- Brings surge current from the hidden face of a potted varistor out to a flexible earth lead.
- Datum: middle of that face; heights from the electrode's far side, which lies on the case floor.
- Varistor: 34 x 34 mm, 4.5 mm thick, silvered; the electrode is soldered flat to it in 0.5 mm of space.
- The resin surface is 6.6 mm above the case floor.
- Earth lead: 4 mm² bare copper braid, soldered 11.2 mm above the floor and 12 mm to one side of the middle.
- Case wall: 21.2 mm from the middle, on the lead's side; lid 15 mm above the floor.
- The upright part must stay clear of the varistor's edge.
- Surge: 40 kA, 8/20 µs, about 22,000 A²s.
- 200,000 a year.

Soldering and high pulse current both suit copper, and 0.5 mm sheet fills the space given. A progressive die pierces, trims and folds it before tinning.

The plate is 29 mm square with rounded corners. It spreads current over most of the varistor yet stays 2.5 mm inside its edges.

One tab, 7 mm wide, runs past the edge and turns up. Its inner face stands 17.8 mm from the middle, 0.8 mm clear of the ceramic, and resin fills that gap. The tab is 14.6 mm high, so it stands well out of the resin and ends 0.4 mm below the lid.

A 2.8 mm hole at the lead's position takes the braid for soldering. Below the hole the tab has 7 x 0.5 = 3.5 mm² of copper, which a 40 kA pulse warms by only about 9 K.

The part in CadQuery (millimetres):

```python
"""Rear electrode."""

import cadquery as cq

WALL = 1.4
ELECTRODE = 29
FOIL = 0.5
FOIL_R = 0.6
TAB_Y, TAB_W, TAB_REACH, TAB_H = -11, 7, 18.3, 14.6        # the rear electrode's tab
BRAID_Y, BRAID_Z, BRAID_HOLE = 12, 12.6, 2.8


def angle_section(x0, x1, y0, y1, t, r):
    """Section of a square bend in the x-z plane at TAB_Y: a leg along x from x0, turned up at x1 to y1."""
    return (
        cq.Workplane("XZ", origin=(0, TAB_Y, 0))
        .moveTo(x0, y0)
        .lineTo(x1 - r - t, y0)
        .tangentArcPoint((r + t, r + t))
        .lineTo(x1, y1)
        .lineTo(x1 - t, y1)
        .lineTo(x1 - t, y0 + t + r)
        .tangentArcPoint((-r, -r))
        .lineTo(x0, y0 + t)
        .close()
    )


def electrode_corners(end):
    """Outline of the rear electrode about its middle, with a tab that reaches along x to end."""
    h, y1 = ELECTRODE / 2, TAB_Y + TAB_W / 2
    return [(h, h), (-h, h), (-h, -h), (end, -h), (end, y1), (h, y1)]


# flat plate, as far as the start of the tab's bend
plate = (
    cq.Workplane("XY")
    .polyline(electrode_corners(TAB_REACH - FOIL - FOIL_R))
    .close()
    .extrude(FOIL)
)
plate = plate.edges("|Z and (>Y or <X)").fillet(2)
plate = plate.edges(
    cq.selectors.NearestToPointSelector((ELECTRODE / 2, TAB_Y + TAB_W / 2, FOIL / 2))
).fillet(0.4)

# upturned tab
tab = angle_section(0, TAB_REACH, 0, TAB_H, FOIL, FOIL_R).extrude(TAB_W / 2, both=True)
plate = plate.union(tab)
plate = plate.edges("|X and >Z").fillet(0.4)

# hole for the braid
braid_hole = (
    cq.Workplane("YZ", origin=(TAB_REACH, 0, 0))
    .center(-BRAID_Y, BRAID_Z - WALL)
    .circle(BRAID_HOLE / 2)
    .extrude(-FOIL)
)

result = plate.cut(braid_hole)
```
